Grippers of up to 4 kg bolt to the end of a robot arm, whose last joint can put 39 N m through the connection. On the tool side the interface is ISO 9409-1-50-4-M6: four M6 threads and a 6 mm dowel hole on a 50 mm circle, a 31.5 mm recess and a 63 mm register. Behind the tool face by 12 mm lies the rim of the arm's head, 100 mm outside and 81 mm inside, with eight M3 threads on an 88 mm circle and, midway between two of them, a 3 mm pin at 44 mm radius that stands 3 mm proud; wires inside the head come to 11 mm from the tool face near the middle. The connection must keep out water to IP65 with no tool fitted, and 1,000 are made each year.

Tools are changed often, and their steel screws wear the M6 threads. These are 7.5 mm deep, so I take 7075-T6, the stronger aluminium. The form is round apart from its holes, so it is turned and then drilled.

A spigot of 80.94 mm centres the flange in the head and carries an O-ring. The small pin fixes its angle. Eight M3 screws sit in counterbores 3.2 mm deep, so their heads stay below the 6 mm rim.

With no tool fitted, every hole inside the seal has to be blind. The M6 drillings end about 1 mm short of the back face, and a 2 mm web closes the centre recess. Behind that web, a 38 mm pocket gives the wires 5 mm more room.

CAD program (CadQuery, mm):

```python
"""Tool flange. Z is its axis and points to the tool: the tool face is at z = 81, the rim of the arm's head at z = 69."""

import math
import cadquery as cq

FLANGE_H = 81  # height of the tool face
SMALL_R = 50
SEAT_CLOCK = 22.5  # degrees from the small pin to the first M3 screw
LEAD_IN = 0.5
CLEAR = {2.5: 2.9, 3: 3.4, 4: 4.5, 5: 5.5, 6: 6.6, 8: 9}  # ISO 273 medium
PITCH = {2.5: 0.45, 3: 0.5, 4: 0.7, 5: 0.8, 6: 1, 8: 1.25}
FIT = 0.03
BOND = 0.05
CORD = 1.5
SQUEEZE = 0.2
DOWEL_D = 6
HEAD_TOP = 69
HEAD_ROOM = 81
HEAD_PCD = 88
HEAD_PIN, HEAD_PIN_L, HEAD_PIN_SUNK = 3, 10, 7  # it clocks the tool flange
FLANGE_T, FLANGE_SPIGOT, FLANGE_SUNK, FLANGE_POCKET, TOOL_THREAD = 6, 4.5, 3.2, 38, 7.5
TOOL_PCD, TOOL_SCREW, TOOL_RECESS, TOOL_REGISTER, TOOL_DEEP = 50, 6, 31.5, 63, 6  # ISO 9409-1-50-4-M6
FLANGE_ROUND = 4


def polar(r, angle):
    return r * math.cos(math.radians(angle)), r * math.sin(math.radians(angle))


def bolt_circle(pcd, count, start=0):
    return [polar(pcd / 2, start + 360 * k / count) for k in range(count)]


def turned(points):
    """The solid that a closed outline of (radius, z) points gives when it is revolved about Z."""
    return cq.Workplane("XZ").polyline(points).close().revolve(360, (0, 0, 0), (0, 1, 0))


def groove_d(bore):
    """The bottom of the groove for an O-ring that seals in that bore."""
    return bore - 2 * (1 - SQUEEZE) * CORD


def tap_drill_depth(d, length):
    """How deep the drill goes for a blind thread of that length."""
    return length + 3.5 * PITCH[d]


def tapped_hole(d, length):
    """The body of a blind tapped hole that goes down from the origin."""
    drilled, core = tap_drill_depth(d, length), d - PITCH[d]
    return turned([(0, 0), (d / 2, 0), (d / 2, -length), (core / 2, -length), (core / 2, -drilled), (0, -drilled - core * 0.18)])


HEAD_SPOTS = bolt_circle(HEAD_PCD, 8, SEAT_CLOCK)
HEAD_PIN_SPOT = (HEAD_PCD / 2, 0)
TOOL_SPOTS = bolt_circle(TOOL_PCD, 4, 45)


def flange_outline():
    top, low = HEAD_TOP + FLANGE_T, HEAD_TOP - FLANGE_SPIGOT
    rim, spigot, inside = SMALL_R - 0.5, HEAD_ROOM / 2 - FIT, (HEAD_ROOM - 7) / 2
    register, groove = (TOOL_REGISTER - FIT) / 2, groove_d(HEAD_ROOM) / 2
    pocket, recess = FLANGE_POCKET / 2, TOOL_RECESS / 2
    return [
        (register - LEAD_IN, FLANGE_H), (register, FLANGE_H - LEAD_IN), (register, top),
        (rim, top), (rim, HEAD_TOP), (spigot, HEAD_TOP),
        (spigot, low + 3), (groove, low + 3), (groove, low + 1), (spigot, low + 1),
        (spigot, low + 0.3), (spigot - 0.3, low), (inside + 0.3, low), (inside, low + 0.3),
        (inside, HEAD_TOP - 1), (pocket, HEAD_TOP - 1), (pocket, top - 2), (0, top - 2),
        (0, FLANGE_H - TOOL_DEEP), (recess, FLANGE_H - TOOL_DEEP),
        (recess, FLANGE_H - LEAD_IN), (recess + LEAD_IN, FLANGE_H),
    ]


part = (
    turned(flange_outline())
    .edges(cq.selectors.RadiusNthSelector(-1))
    .edges(">Z")
    .fillet(FLANGE_ROUND)
)
part = (
    part.copyWorkplane(cq.Workplane("XY", origin=(0, 0, HEAD_TOP + FLANGE_T)))
    .pushPoints(HEAD_SPOTS)
    .cboreHole(CLEAR[3], 6, FLANGE_SUNK, FLANGE_T)
)

tool_hole = tapped_hole(TOOL_SCREW, TOOL_THREAD)
for x, y in TOOL_SPOTS:
    part = part.cut(tool_hole.translate((x, y, FLANGE_H)))

dowel_hole = (
    cq.Workplane("XY", origin=(0, 0, FLANGE_H - TOOL_DEEP))
    .center(TOOL_PCD / 2, 0)
    .circle(DOWEL_D / 2)
    .extrude(TOOL_DEEP)
)
pin_hole = (
    cq.Workplane("XY", origin=(0, 0, HEAD_TOP))
    .center(*HEAD_PIN_SPOT)
    .circle((HEAD_PIN + BOND) / 2)
    .extrude(HEAD_PIN_L - HEAD_PIN_SUNK + 0.5)
)

result = part.cut(dowel_hole).cut(pin_hole)
```
